The tank holds the water of a laboratory vacuum pump on a bench, at least 15 L to the rim, at 5 to 30 °C with traces of solvent. A cover rests on the rim 236 mm above the bench; its skirt is 393 x 278 mm inside, with 21 mm corners, and hangs 18 mm below the rim's top. From the cover a pump reaches down to 40 mm above the bench, 161 mm to the right of centre seen from the rear, and 100 mm to front and rear. Two M16 hose fittings with 30 mm washers need flat places on the rear wall: overflow 156 mm up and 129 mm left of centre, drain 21 mm up and 112 mm right. People carry everything by the tank, 19 kg when filled. The bench allows 450 x 350 mm. We need 4,000 a year.

Water, solvent traces and this volume point to injection-moulded polypropylene with 3 mm walls. The floor is 326 x 218 mm and the walls lean out by 4.5°, which frees the core and gives 18 L to the rim.

The rim is 390 x 275 mm, so the cover's skirt has 1.6 mm of play all round. It turns down 12 mm, which stiffens the edge. At each end it runs on to 40 mm as a handle, 22 mm below the skirt, where fingers can reach it. Each handle carries about 93 N, so it ends in a wide foot instead of a thin edge. Fingers need about 25 mm of room behind it. A handle that ran straight down to 32 mm would leave under 14 mm at the mouth and 11 mm under the rim, and 19 kg would hang from the fingers' tips. So each handle steps out by 12 mm, starting 2 mm below the skirt. That gives 25 mm of room under the step and 27 mm at the mouth, and makes the tank 424 mm wide, within the bench's 450 mm. The handle is 140 mm long at the rim; its ends slant in and leave 103 mm of foot, enough for four fingers. The load pulls 27 mm out from the wall and bends the rim there with 2.5 N·m. Over 140 mm of rim, 3 mm thick, that is 12 MPa; polypropylene yields at about 30 MPa, so a jerk of twice the load is still safe.

Four ring feet, 1.5 mm high, stand on the bench, with a pad under the middle. The two 16.5 mm port holes lie across the mould's draw, so they are drilled afterwards in a jig; that saves a slide.

CAD program (CadQuery, mm):

```python
"""Tank."""

from math import radians, tan
import cadquery as cq

WALL = 3
TANK_W, TANK_D, TANK_H, TANK_R, TANK_DRAFT = 326, 218, 236, 18, 4.5  # width and depth at the floor
FOOT_H, FOOT_PITCH, RIM_IN, RIM_DROP = 1.5, (260, 150), 5, 12  # 1.6 of play all round in the deck's skirt
HANDLE_L, HANDLE_DROP = 140, 40
STEP_OUT, STEP_DROP = 12, 20  # the handles step out 2 below the deck's skirt, to make room for fingers
TANK_PORTS = [(-129, 156), (112, 21)]  # overflow and drain: x, and up the rear wall
PORT_HOLE = 16.5
DECK_W = 400  # the deck is the cover that rests on the rim
DECK_D = 285
DECK_R = 24


def turned(*outline):
    """A solid of revolution about Z, from (radius, z) corners."""
    return cq.Workplane("XZ").polyline(outline).close().revolve(360, (0, 0, 0), (0, 1, 0))


def tub(w, d, r, z0, z1, draft):
    """A block with round corners, w x d at z = 0, whose sides lean in by draft as they rise."""
    sections = []
    for z in (z0, z1):
        lean = 2 * z * tan(radians(draft))
        section = cq.Sketch().rect(w - lean, d - lean).vertices().fillet(r)
        sections.append(section.moved(cq.Location(cq.Vector(0, 0, z))))
    return cq.Workplane("XY").placeSketch(*sections).loft(ruled=True)


def tank_form(inset, top=TANK_H):
    form = tub(TANK_W - 2 * inset, TANK_D - 2 * inset, TANK_R - inset, FOOT_H + inset, top, -TANK_DRAFT)
    return form.faces("<Z").edges().fillet(4.5 - inset)


def handles():
    """The outline of the tank's two handles, drawn through its whole width."""
    top = HANDLE_L / 2
    bottom = top - HANDLE_DROP / tan(radians(65))
    return (
        cq.Workplane("YZ")
        .polyline([
            (-bottom, TANK_H - HANDLE_DROP),
            (bottom, TANK_H - HANDLE_DROP),
            (top, TANK_H),
            (-top, TANK_H),
        ])
        .close()
        .extrude(DECK_W, both=True)
    )


def rim_form(inset, drop, out=0, start=0):
    """The rim's form, or the handles' wider part, which stands out further and starts lower."""
    inset_all = RIM_IN + inset
    w, d = DECK_W + 2 * (out - inset_all), DECK_D + 2 * (out - inset_all)
    form = tub(w, d, DECK_R - inset_all, -drop, -start - inset, 1.5)
    return form.translate((0, 0, TANK_H))


drilled = True

foot = turned((10, 0), (12, 0), (12.2, FOOT_H), (9.8, FOOT_H)).val()
feet = cq.Workplane("XY").rarray(*FOOT_PITCH, 2, 2).eachpoint(lambda loc: foot.moved(loc))

tank = (
    rim_form(0, HANDLE_DROP)  # at each side the rim runs on below the deck's skirt, as a handle with a wide foot
    .union(rim_form(0, HANDLE_DROP, STEP_OUT, STEP_DROP))
    .union(tub(DECK_W + 2 * STEP_OUT, DECK_D + 2 * STEP_OUT, DECK_R, 0, WALL, 1.5).translate((0, 0, TANK_H - HANDLE_DROP)))
    .intersect(handles())
    .union(rim_form(0, RIM_DROP))  # rim, turned down inside the skirt
    .cut(rim_form(WALL, HANDLE_DROP + 1))
    .cut(rim_form(WALL, HANDLE_DROP + 1, STEP_OUT, STEP_DROP))  # finger room
    .union(tank_form(0))
    .cut(tank_form(WALL, TANK_H + 1))
    .union(feet)  # ring feet
    .union(turned((0, 0), (5, 0), (6, FOOT_H), (0, FOOT_H)))  # pad under the middle of the floor
)
if drilled:
    ports = (
        cq.Workplane("XZ", origin=(0, -TANK_D / 2, 0))
        .transformed(rotate=(TANK_DRAFT, 0, 0))
        .pushPoints(TANK_PORTS)
        .circle(PORT_HOLE / 2)
        .extrude(1.5 * WALL, both=True)
    )
    tank = tank.cut(ports)

result = tank
```
